- Job: carries the two folding blades of a 1.37 m drone propeller on its motor.
- Motor's top face: flat, with four M5 threads at ±11, ±19 mm and a shaft head 22 mm across and 4 mm high in the middle.
- Blades: each swings on a shoulder screw, 10 mm across with an M8 thread 13 mm long, 40 mm from the axis. The blade's eye is 38 mm across.
- Above, a clamp plate ties both screws together. It must sit 15.2 mm over the blades' lower seats, which leaves room for boss, washers and spring.
- Both blades fold at least 90° either way, over the hub's fixing screws.
- Each blade pulls outward with about 3.6 kN at 2,200 rpm, in every flight.
- A failure drops the craft. 80,000 a year.

With 3.6 kN on each side, coming and going with every flight, fatigue decides. I forge the hub in 7075-T6, which is strong and free of a casting's pores, and machine the faces that matter.

A lozenge-shaped plate, 5 mm thick, spans both pivots and is widest in the middle, where the four screws hold it. At its ends stand solid ears 14 mm high. They give the M8 threads their full 13 mm, and lift the folding blades over the fixing screws' heads, which end at 10 mm.

A central post rises to 29.2 mm, which is 14 + 15.2, and sets the clamp plate's height without shims. It is hollowed from above to save weight. About 28 mm across, it clears the blades' eyes and stops a blade only when it is folded well past 90°.

A recess of 22.1 mm underneath centres the hub on the shaft's head, so the screws needn't.

The feet of the ears and post and the floor of the hollow have a radius of 2.5 mm. Sharp inside corners don't forge soundly, and as the blades pull about 21 mm above the motor's face, the ears bend the plate and a sharp foot starts fatigue cracks. The radius ends 0.3 mm short of the fixing screws' heads, which stand 2.7 mm from the post's foot; round the outside of the ears, where the plate's ledge is only 1.2 mm wide, it runs out into the plate's side.

The model, in FreeCAD:

```python
"""Rotor hub."""

import math
import FreeCAD as App
import Part
from FreeCAD import Vector


def both(half):
    """Corners or places at +x, followed by their mirror images."""
    return [*half, *[(-x, *rest) for x, *rest in reversed(half) if x]]


FORGE_DRAFT = 3
STOCK = 0.5  # left on forged faces that are machined
CLEAR = {3: 3.4, 3.5: 3.9, 4: 4.5, 5: 5.5, 6: 6.6}  # ISO 273 medium
SHAFT_HEAD = (22, 4)
PIVOT_R = 40
HUB_EAR_H = 14
HUB_T = 5
HUB_BLEND = 2.5  # inside corners of the forging
POST_D = 28
HUB_SCREWS = both([(11, -19), (11, 19)])
WASHER_T = 1
BLADE_T = 12
WAVE_GAP = 1.2
POST_H = HUB_EAR_H + BLADE_T + 2 * WASHER_T + WAVE_GAP


def lean(depth, angle):
    """How far a face at this angle moves over this depth."""
    return abs(depth) * math.tan(math.radians(angle))


def rod(d, z0, z1, at=(0, 0), draft=0):
    """A round boss or hole, d across at z0, narrowing by its draft toward z1."""
    foot = Vector(at[0], at[1], z0)
    axis = Vector(0, 0, math.copysign(1, z1 - z0))
    if draft:
        return Part.makeCone(d / 2, d / 2 - lean(z1 - z0, draft), abs(z1 - z0), foot, axis)
    return Part.makeCylinder(d / 2, abs(z1 - z0), foot, axis)


def rods(d, z0, z1, places, draft=0):
    return [rod(d, z0, z1, at, draft) for at in places]


def block(x0, x1, y0, y1, z0, z1):
    return Part.makeBox(x1 - x0, y1 - y0, z1 - z0, Vector(x0, y0, z0))


def lozenge(middle, ear, z):
    """The outline of a plate round the rotor's axis and both pivots."""
    slope = (middle - ear) / PIVOT_R
    rise = math.sqrt(1 - slope * slope)
    ear_x, ear_y = PIVOT_R + ear * slope, ear * rise
    mid_x, mid_y = middle * slope, middle * rise
    turns = [
        [(ear_x, -ear_y), (PIVOT_R + ear, 0), (ear_x, ear_y)],
        [(mid_x, mid_y), (0, middle), (-mid_x, mid_y)],
        [(-ear_x, ear_y), (-PIVOT_R - ear, 0), (-ear_x, -ear_y)],
        [(-mid_x, -mid_y), (0, -middle), (mid_x, -mid_y)],
    ]
    turns = [[Vector(x, y, z) for x, y in turn] for turn in turns]
    edges = []
    for k, turn in enumerate(turns):
        edges.append(Part.LineSegment(turns[k - 1][-1], turn[0]).toShape())
        edges.append(Part.Arc(*turn).toShape())
    return Part.Wire(edges)


PIVOTS = both([(PIVOT_R, 0)])


def hub_forging():
    part = block(-70, 70, -40, 40, -STOCK, HUB_T)  # gives the blends room, and is then trimmed to the lozenge
    ears = rods(29, HUB_T, HUB_EAR_H + STOCK, PIVOTS, FORGE_DRAFT)
    post = rod(POST_D + 2, HUB_T, POST_H + STOCK, draft=FORGE_DRAFT)
    part = part.fuse([*ears, post]).removeSplitter()
    part = part.cut(rod(19, POST_H + STOCK, 10, draft=5))
    blends = [e for e in part.Edges if isinstance(e.Curve, Part.Circle) and 0 < e.Curve.Center.z < HUB_EAR_H]
    part = part.makeFillet(HUB_BLEND, blends)  # the feet and the hollow's floor
    top = POST_H + 2
    inset = lean(top + STOCK, FORGE_DRAFT)
    trim = Part.makeLoft([lozenge(30, 16, -STOCK), lozenge(30 - inset, 16 - inset, top)], True, True)
    return part.common(trim)


part = hub_forging()
part = part.cut([block(-70, 70, -40, 40, -2, 0), rod(40, POST_H, POST_H + 2), *rods(34, HUB_EAR_H, HUB_EAR_H + 2, PIVOTS)])
part = part.cut(rod(SHAFT_HEAD[0] + 0.1, 0, SHAFT_HEAD[1] + 0.5))  # centres on the shaft's head
part = part.cut(rods(8, -1, POST_H, PIVOTS))
part = part.cut(rods(CLEAR[5], -1, POST_H, HUB_SCREWS))

result = part.removeSplitter()
Part.show(result)
```
